Two thin ABS shells of a drone's fuselage butt together at mid-height, z 0, and need backing on the right side between two frame faces at y −171 and 99. Below the joint the lower shell is only a strip 12 mm high, because a payload opening begins at z −12. The skin's outside bows from a half width of 94 at the rear to 106 near y 60; its inner face lies 1.1 mm inside that and wanders by some tenths. A stiffening rail, 3 mm thick, is bonded on from inside with its edge 3.0 mm inside the outside skin, and can bring 66 N of payload weight down on the joint. One is needed for each aircraft, 100 a year.

Between the shell's inner face and the rail there are 1.9 mm. A wall of 1 mm leaves 0.8 for paste toward the shell, which takes up its uneven inside, and a thin glue line toward the rail.

The strap is 24 mm high, so each shell laps 12 mm on it. That is all the lower strip offers, and the strap's lower edge ends level with the payload opening. Over its 270 mm each lap has some 3,200 mm², so 66 N loads the bond with only 0.02 MPa.

It is vacuum-formed from ABS, like the shells that it joins, so all three stretch alike with heat. Forming gives it the bow of the flank; a flat strip sprung into place would keep pulling at the paste. Both ends are cut straight, 0.1 mm short of the frames.

The model, in CadQuery:

```python
"""Right middle strap."""

import math

import cadquery as cq

PASTE = 0.8
PLY = 3  # ribs, frames and floors
NOSE, CONE_SEAM, TAIL_END = 457, -438, -815
HULL_ROWS = [  # y, half width, height above the axis, depth below it, fullness above, fullness below
    (NOSE, 0, 0, 0, 2.1, 2.2),
    (436, 44, 40, 29, 2.1, 2.4),
    (397, 68, 65, 44, 2.2, 2.5),
    (328, 87, 88, 55, 2.2, 2.7),
    (250, 98, 100, 63, 2.2, 2.7),
    (160, 105, 106, 70, 2.2, 2.7),
    (60, 106, 105, 74, 2.2, 2.7),
    (-60, 103, 97, 77, 2.2, 2.7),
    (-180, 93, 85, 77, 2.2, 2.7),
    (-300, 78, 72, 73, 2.2, 2.7),
    (CONE_SEAM, 57, 58, 59, 2.2, 2.5),
    (-600, 37, 42, 40, 2.1, 2.1),
    (-720, 29, 32, 30, 2, 2),
    (TAIL_END, 25, 25, 25, 2, 2),
]
HULL_WALL = 1.1
BAY_FRONT = 98
BAY_REAR = -170
BAY_FRAME, REAR_FRAME = BAY_FRONT + 1 + PLY / 2, BAY_REAR - 1 - PLY / 2
HULL_STRAP = (24, 1)


def between(a, b, share):
    return a + (b - a) * share


def through(xs, values, x):
    """The value at x of a smooth curve through a table."""
    k = min(max(sum(knot <= x for knot in xs) - 1, 0), len(xs) - 2)

    def slope(i):
        j = min(max(i, 1), len(xs) - 2)
        before, after = ((values[n + 1] - values[n]) / (xs[n + 1] - xs[n]) for n in (j - 1, j))
        return before + (after - before) * (2 * xs[i] - xs[j - 1] - xs[j]) / (xs[j + 1] - xs[j - 1])

    step = xs[k + 1] - xs[k]
    t = (x - xs[k]) / step
    return (1 + 2 * t) * (1 - t) ** 2 * values[k] + t * t * (3 - 2 * t) * values[k + 1] + step * t * (1 - t) * ((1 - t) * slope(k) - t * slope(k + 1))


def ring(*runs):
    """A closed outline: a spline through each run of points, and a line from each run to the next."""
    runs, edges = [[cq.Vector(*p) for p in run] for run in runs], []
    for run, following in zip(runs, runs[1:] + runs[:1]):
        edges.append(cq.Edge.makeSpline(run, parameters=list(range(len(run)))))
        edges.append(cq.Edge.makeLine(run[-1], following[0]))
    return cq.Wire.assembleEdges(edges)


def hull_row(y, inset):
    """Half width, height, depth and the two fullnesses of the fuselage at y, so far inside its skin."""
    roots, columns = [math.sqrt(NOSE - row[0]) for row in HULL_ROWS], list(zip(*HULL_ROWS))

    def size(k, at):
        return through(roots, columns[k], math.sqrt(max(NOSE - at, 0)))

    leans = [math.radians(a) for a in range(-20, 91, 2)]
    return (*(min(size(k, y + inset * math.sin(a)) - inset * math.cos(a) for a in leans) for k in (1, 2, 3)), size(4, y), size(5, y))


def hull_width(y, z, inset):
    half, top, bottom, above, below = hull_row(y, inset)
    high, power = (top, above) if z >= 0 else (bottom, below)
    return half * max(1 - (abs(z) / high) ** power, 0) ** (1 / power)


def strap_stations(rear, front):
    """y along a strap, closer toward the nose."""
    first, last = (math.sqrt(NOSE - y) for y in (rear + PLY / 2 + 0.1, front - PLY / 2 - 0.1))
    return [NOSE - between(first, last, k / 12) ** 2 for k in range(13)]


def strap_face(y, inset):
    """Points up the right flank, across the seam."""
    return [(hull_width(y, z, inset), y, z) for z in (HULL_STRAP[0] * (k / 6 - 0.5) for k in range(7))]


def hull_strap(rear, front):
    """Formed from the shells' sheet, it backs the main seam on the right from frame to frame; each shell laps 12 on it"""
    inset = HULL_WALL + PASTE
    sections = [ring(strap_face(y, inset), strap_face(y, inset + HULL_STRAP[1])[::-1]) for y in strap_stations(rear, front)]
    return cq.Workplane(obj=cq.Solid.makeLoft(sections))


result = hull_strap(REAR_FRAME, BAY_FRAME)
```
